A machine's tool store is a welded steel cabinet, and this part closes its front and its left side against chips and splashes. The cabinet stands on a floor plate 790 mm wide, 2,040 mm deep and 20 mm thick. Measured from the floor's underside, the roof sheet lies at 1,166 mm. A back plate joins the left side at the rear, and a 4 mm right-hand wall covers the front's free edge.

Against the inside of the left side stands the tool wheel's support, a plate 400 mm wide and 880 mm high. The floor carries its weight, up to sixteen tools of 25 kg; the side only steadies it. The store needs one air slot near the bottom of the front. Four cabinets a year.

Front and side are one sheet with a single bend, not two panels. That saves a 1.1 m weld on the corner people see, and the bend stiffens both faces.

The sheet is 4 mm mild steel, which can be welded to the 20 mm floor and to the wheel's support. It stands on the floor and reaches up to the roof, so it is 1,146 mm high. The side is 2,040 mm deep outside. The front is 786 mm wide: the floor's 790 less the right-hand wall, which laps its edge.

The corner has a 6 mm inside radius. The air slot, 24 × 150 mm with 10 mm corners, is laser-cut with the outline, before the sheet goes to the brake.

The model, in CadQuery:

```python
"""Store skin."""

import cadquery as cq

SHEET = 4
BEND = 1.5 * SHEET  # inside radius
STORE, STORE_PLATE = (790, 2040, 1170), 20
STORE_HALF, STORE_Z = STORE[0] / 2 - SHEET, (STORE_PLATE, STORE[2] - SHEET)  # inside
STORE_VENT, STORE_VENT_SEAT = (24, 150), (320, -STORE[1], 115)

# Sheet bent along one direction
skin = (
    cq.Workplane("XY", origin=(0, 0, STORE_Z[0]))
    .moveTo(STORE_HALF, -STORE[1])
    .lineTo(-STORE_HALF + BEND, -STORE[1])
    .tangentArcPoint((-BEND - SHEET, BEND + SHEET))
    .lineTo(-STORE_HALF - SHEET, 0)
    .lineTo(-STORE_HALF, 0)
    .lineTo(-STORE_HALF, -STORE[1] + SHEET + BEND)
    .tangentArcPoint((BEND, -BEND))
    .lineTo(STORE_HALF, -STORE[1] + SHEET)
    .close()
    .extrude(STORE_Z[1] - STORE_Z[0])
)

vent = (
    cq.Workplane("XZ", origin=STORE_VENT_SEAT)
    .rect(*STORE_VENT)
    .extrude(-SHEET)
    .edges("|Y")
    .fillet(10)
)

result = skin.cut(vent)
```
